This piece joins the robot's waist shaft to the column that carries its arm. All positions are from the waist axis, with x toward the column.

Below is the shaft's 68 mm flange, with a 30 mm pilot, four M6 threads at 45° on a 56 mm circle, and a 5 mm dowel at x 28. A 7 mm cable comes up through the middle.

Above is the column's foot, from x 82 to 112. It has M6 threads at x 89 and 105, y ±28, and two pressed-in 4 mm dowels at x 97, y ±16. A cover needs M4 threads at (-40, 0) and (55, ±30).

A 6 mm stop pin points down at y -64. Everything turns inside a 250 mm opening in the deck.

The arm's weight twists the piece with 25 N m about x. The blade is up to 1.1 m away, so every bit of give shows there. We make 20 a year.

Stiffness sets the thickness, not strength. The free stretch from the flange's edge to the column is 48 mm long and 76 mm wide. In 12 mm aluminium, 25 N m twists it by about 0.0012 rad, or 1.3 mm at the blade. An 8 mm plate would give over 4 mm.

The outline is laser-cut from 6061-T6 plate. It narrows behind the axis, where little load passes, and has an ear for the stop pin. Its farthest corner is under 120 mm from the axis, so it clears the opening by more than 5 mm.

The laser is too coarse for the fits, so the 30 mm bore and the dowel and pin holes are finished on the mill. One column dowel has a round hole. The other has a slot of 4 x 5 mm that points at the first, so the pair sets the angle without binding.

The eight M6 screws pass through 6.6 mm holes, and the cover's three are tapped.

The part in CadQuery (millimetres):

```python
"""Turntable."""

import cadquery as cq

SIDES = (1, -1)

CLEAR = {2: 2.4, 3: 3.4, 4: 4.5, 5: 5.5, 6: 6.6, 8: 9}
LEAD_IN = 0.4
DOWEL = (5, 12)
DOWEL_FLOAT = 1  # the second column dowel lies in a slot so much longer than wide, which points at the first
ARM_BEAM_Y = 64
COLUMN_FACES = (82, 94)
WAIST_FLANGE_PCD = 56
TURNTABLE_DOWEL = (WAIST_FLANGE_PCD / 2, 0)
TURNTABLE_T, TURNTABLE_PILOT, TURNTABLE_HALF = 12, 30, 38
STOP_PIN = (6, 24)
STOP_PIN_AT = (0, -ARM_BEAM_Y)
COLUMN_DEPTH = 30
COLUMN_BACK = COLUMN_FACES[0] + COLUMN_DEPTH
COLUMN_SCREWS = [(COLUMN_BACK - COLUMN_DEPTH / 2 + i * 8, j * 28) for i in SIDES for j in SIDES]
COLUMN_DOWELS = [(COLUMN_BACK - COLUMN_DEPTH / 2, s * 16) for s in SIDES]
COLUMN_DOWEL = (4, 16)  # both are pressed into the column's foot; the turntable has a hole for the first and a slot for the second
SKIRT_SCREWS = [(-40, 0), (55, 30), (55, -30)]

x, y = COLUMN_BACK + 1, TURNTABLE_HALF
table = (
    cq.Workplane("XY")
    .polyline([(-47, -7), (-24, -29), (-10, -35), *((s * 7, STOP_PIN_AT[1] - 7) for s in (-1, 1)), (10, -y), (x, -y), (x, y), (-10, y), (-47, 7)])
    .close()
    .extrude(TURNTABLE_T)
    .edges("|Z")
    .fillet(4)
)

# the pilot, with a lead-in at its mouth underneath
table = (
    table.faces(">Z")
    .workplane(origin=(0, 0, TURNTABLE_T))
    .hole(TURNTABLE_PILOT)
    .faces("<Z")
    .edges(cq.selectors.RadiusNthSelector(-1))
    .chamfer(LEAD_IN)
)

table = (
    table.faces(">Z")
    .workplane(origin=(0, 0, TURNTABLE_T))
    .polarArray(WAIST_FLANGE_PCD / 2, 45, 360, 4)
    .hole(CLEAR[6])
    .pushPoints(COLUMN_SCREWS)
    .hole(CLEAR[6])
    .pushPoints(SKIRT_SCREWS)
    .hole(4)
    .pushPoints(COLUMN_DOWELS[:1])
    .hole(COLUMN_DOWEL[0])
    .pushPoints(COLUMN_DOWELS[1:])
    .slot2D(COLUMN_DOWEL[0] + DOWEL_FLOAT, COLUMN_DOWEL[0], 90)
    .cutThruAll()
    .pushPoints([TURNTABLE_DOWEL])
    .hole(DOWEL[0])
    .pushPoints([STOP_PIN_AT])
    .hole(STOP_PIN[0])
)

result = table
```
